This is the inner half of a small gearmotor's case; 10,000 a year are needed for an indoor teaching robot. From the output shaft's axis (x toward the motor) and the parting plane (depth inward), it supports a shaft stub, 2.88 mm at depth 1.35 and narrowing 0.5 degrees a side to its end at 4.5, and a 1.5 mm pin at x 11.25 that ends at depth 7.8. Gears 16 mm across turn on both axes; their backs lie at depths 1.2 (shaft) and 4.3 (pin), and the pin's gear may drift only 0.05.

A 20 x 15 mm motor seats at x 25.4, held by a strap that pulls toward it from x 30.6 on a flat at depth 8.6. Its 6 mm nose stands 1.6 mm out toward the gears, and its shaft carries a 5.8 mm pinion that reaches x 17. Two 1.9 mm screws from the other half enter at x 22.8, 5.3 either side, 7.4 deep. That half also has two 1.7 mm locating holes, 2.4 deep, at x -8.3, 8.3 either side. The carrier touches at depth 9.2, with a 3.1 mm locating hole on the shaft's axis and 2.9 mm screws at x 20.6, 8.75 either side. Two 1.4 mm leads need gripping near x 15.

Everything here can face one of two directions, so I mould it in ABS in a plain two-plate mould, with 1 degree of draft on the shell and a 1.2 mm wall round the gears. The wall is 0.95 mm round the motor, and thins to about 0.7 mm outside the carrier's screw holes.

Two bosses rise from the floor as bearings. The shaft's stands to depth 1.35, which leaves its gear 0.15 mm of end play. The pin's stands to 4.35 and gives the 0.05 asked for. The stub's bore tapers with it, 0.1 mm larger, and the pin's is 1.55 mm.

Two 1.6 mm pegs align the halves at the end away from the screws. The screws cut their own thread in 1.5 mm holes.

The motor's pocket is 0.3 mm larger than its section. A lug 3 mm high takes the strap. Outside, a 3 mm peg on the shaft's axis locates the case in the carrier, and two 3.2 mm holes pass the screws. Two ribs stand 1.1 mm apart, so they pinch the 1.4 mm leads and keep a pull off the solder joints.

The part in build123d (millimetres):

```python
"""Inner case."""

import math
from build123d import *

DRAFT = 1
FINE_DRAFT = 0.5
RUN = 0.2
GEAR_PLAY = 0.1
LEAD_D = 1.4
LEAD_PINCH = 0.3  # slits this much narrower than a lead take the pull off its solder joint
CASE_LONG, CASE_W, CASE_HALF, CASE_WALL, CASE_R = 36.8, 22.4, 9.2, 1.2, 5
CASE_TOP = CASE_LONG - CASE_W / 2
ROOM_HALF, ROOM_R = CASE_HALF - CASE_WALL, CASE_W / 2 - CASE_WALL
NECK_END, NECK_R, NECK_HALF = 37.4, 11.1, 8.6
LUG_X, LUG_LONG, LUG_W, LUG_TOP = 30.6, 2.8, 4.6, 11.6
TAB_LONG, TAB_W, TAB_HALF, TAB_HOLE = 5, 5, 1.3, 2
CROSS_X, CROSS_APART, CROSS_HOLE = 20.6, 17.5, 3.2
SCREW_X = 22.8
SCREW_Y = 5.3
SCREW_D = 1.9
PEG_AT, PEG_D, PEG_HIGH = 8.3, 1.6, 2
GRIP_RIB_X, GRIP_RIB_LONG, GRIP_RIB_T, GRIP_RIB_HIGH = 15, 6, 1, 3.4  # two ribs pinch the motor's leads
PILOT_D, PILOT_HIGH = 3, 2.5  # on the axle's line, it locates the gearbox in the mount
MODULE = 0.5
SMALL_TEETH = 15
LARGE_TEETH = 30
GEAR_APART = MODULE * (SMALL_TEETH + LARGE_TEETH) / 2
GEAR_PIN_D = 1.5
GEAR_PIN_Z = -7.8
GEAR_PIN_PLAY = 0.05
END_PLAY, CROWN_LIFT = 0.15, 0.05  # at each thrust face; the crown's own sets the depth of its mesh
CROWN_Z = -4.3
FIRST_Z = -1.2
THRUST_D = 4
OUTPUT_Z = 5.5
STUB_D = 3
PINION_X = 17
MOTOR_X = 25.4
MOTOR_D = 20
MOTOR_FLATS = 15
MOTOR_NOSE_D = 6
MOTOR_PLAY = 0.3
LOW = (Align.CENTER, Align.CENTER, Align.MIN)
HIGH = (Align.CENTER, Align.CENTER, Align.MAX)


def tan(degrees):
    return math.tan(math.radians(degrees))


def motor_section(diameter, flats):
    with BuildSketch() as section:
        Circle(diameter / 2)
        Rectangle(diameter + 1, flats, mode=Mode.INTERSECT)
    return section.sketch


def drafted(diameter, length, align=LOW, mode=Mode.SUBTRACT):
    """A moulded hole or pin, of this diameter at half its length. From z = 0 it narrows upward (LOW) or downward (HIGH)."""
    radii = [(diameter + side * length * tan(FINE_DRAFT)) / 2 for side in (1, -1)]
    return Cone(*(radii if align == LOW else radii[::-1]), length, align=align, mode=mode)


def stub_diameter(z):
    """The output gear's stub narrows toward its end."""
    return STUB_D - 2 * (OUTPUT_Z - z) * tan(FINE_DRAFT)


def case_half():
    """What both halves share: shell, gear room, motor neck, strap lug and end tab, above the parting z = 0."""
    bulkhead = MOTOR_X - 1.4
    with BuildPart() as neck:
        with BuildSketch(Plane.YZ.offset(CASE_TOP - 1)):
            add(motor_section(2 * NECK_R, 2 * NECK_HALF))
        extrude(amount=NECK_END - CASE_TOP + 1)
        split(bisect_by=Plane.XY)
        split(bisect_by=Plane((NECK_END, 0, 0), z_dir=(-1, 0, -tan(DRAFT))))
    with BuildPart() as pocket:
        with BuildSketch(Plane.YZ.offset(MOTOR_X - 1)):
            add(motor_section(MOTOR_D + MOTOR_PLAY, MOTOR_FLATS + MOTOR_PLAY))
        extrude(amount=NECK_END)
        split(bisect_by=Plane((MOTOR_X, 0, MOTOR_FLATS / 2), z_dir=(1, 0, -tan(FINE_DRAFT))))
    with BuildPart() as half:
        with BuildSketch() as outline:
            with Locations((CASE_TOP - CASE_LONG / 2, 0)):
                Rectangle(CASE_LONG, CASE_W)
            fillet(outline.vertices().group_by(Axis.X)[0], CASE_R)
            fillet(outline.vertices().group_by(Axis.X)[-1], 0.7)
        extrude(amount=CASE_HALF, taper=DRAFT)
        fillet(half.edges().group_by(Axis.Z)[-1], 0.3)
        add(neck)
        with BuildSketch(Plane.XY.offset(NECK_HALF)):
            with Locations((LUG_X + LUG_LONG / 2, 0)):
                RectangleRounded(LUG_LONG, LUG_W, 0.4)
        extrude(amount=LUG_TOP - NECK_HALF)
        chamfer(half.edges().group_by(Axis.Z)[-1], 0.3)
        with BuildSketch():
            with Locations((-CASE_W / 2 - TAB_LONG / 2 + 0.5, 0)):
                RectangleRounded(TAB_LONG + 1, TAB_W, 0.8)
            with Locations((-CASE_W / 2 - TAB_LONG / 2, 0)):
                Circle(TAB_HOLE / 2, mode=Mode.SUBTRACT)
        extrude(amount=TAB_HALF)
        with BuildSketch():  # gear room
            with BuildLine():
                side = [(0, ROOM_R), (17.4, ROOM_R), (17.8, 7), (20.6, 2.3), (bulkhead, 2.3)]
                Polyline(*[(x, -y) for x, y in side], *reversed(side))
                ThreePointArc((0, ROOM_R), (-ROOM_R, 0), (0, -ROOM_R))
            make_face()
        extrude(amount=ROOM_HALF, taper=DRAFT, mode=Mode.SUBTRACT)
        fillet(half.edges().filter_by_position(Axis.Z, ROOM_HALF - 0.01, ROOM_HALF + 0.01).filter_by_position(Axis.X, -CASE_W, PINION_X), 0.3)
        with BuildSketch(Plane.YZ.offset(PINION_X)):  # room for the pinion
            Circle(3.5)
        extrude(amount=bulkhead - PINION_X - 0.3, mode=Mode.SUBTRACT)
        with BuildSketch(Plane.YZ.offset(PINION_X)):  # seat of the motor's nose
            Circle((MOTOR_NOSE_D + RUN) / 2)
        extrude(amount=MOTOR_X - PINION_X + 1, mode=Mode.SUBTRACT)
        add(pocket, mode=Mode.SUBTRACT)
        with Locations((CROSS_X, 0)), GridLocations(0, CROSS_APART, 1, 2):
            drafted(CROSS_HOLE, CASE_HALF)
    return half.part


def bore(diameter, length):
    """A running bore with a lead-in at its lower end."""
    with BuildPart() as hole:
        Cylinder(diameter / 2, length, align=LOW)
        Cone(diameter / 2 + 0.3, diameter / 2, 0.3, align=LOW)
    return hole.part


with BuildPart() as case:
    add(case_half())
    for x, diameter, top in ((0, STUB_D + 2, END_PLAY - FIRST_Z), (GEAR_APART, THRUST_D, CROWN_LIFT - CROWN_Z)):  # thrust bosses
        with Locations((x, 0, top)):
            Cone(diameter / 2, diameter / 2 + (ROOM_HALF - top) * tan(DRAFT), ROOM_HALF - top, align=LOW)
    drafted(stub_diameter(-ROOM_HALF / 2) + GEAR_PLAY, ROOM_HALF)
    with Locations((0, 0, END_PLAY - FIRST_Z)):
        Cone(STUB_D / 2 + 0.4, STUB_D / 2 - 0.1, 0.5, align=LOW, mode=Mode.SUBTRACT)
    with Locations((GEAR_APART, 0, CROWN_LIFT - CROWN_Z)):
        add(bore(GEAR_PIN_D + GEAR_PIN_PLAY, CROWN_Z - CROWN_LIFT - GEAR_PIN_Z), mode=Mode.SUBTRACT)
    with Locations((SCREW_X, 0)), GridLocations(0, 2 * SCREW_Y, 1, 2):
        drafted(0.8 * SCREW_D, ROOM_HALF + 0.1)
    with Locations((-PEG_AT, 0)), GridLocations(0, 2 * PEG_AT, 1, 2):
        Cylinder(PEG_D / 2, PEG_HIGH, align=HIGH)
    with Locations((0, 0, CASE_HALF)):
        Cylinder(PILOT_D / 2, PILOT_HIGH, align=LOW)
    chamfer(case.edges().group_by(Axis.Z)[0] + case.edges().group_by(Axis.Z)[-1], 0.3)
    with BuildSketch(Plane.XY.offset(CASE_HALF)):
        with Locations((GRIP_RIB_X, 0)), GridLocations(0, LEAD_D - LEAD_PINCH + GRIP_RIB_T, 1, 2):
            RectangleRounded(GRIP_RIB_LONG, GRIP_RIB_T, 0.3)
    extrude(amount=GRIP_RIB_HIGH, taper=FINE_DRAFT)
    fillet(case.edges().group_by(Axis.Z)[-1], 0.25)

result = case.part
```
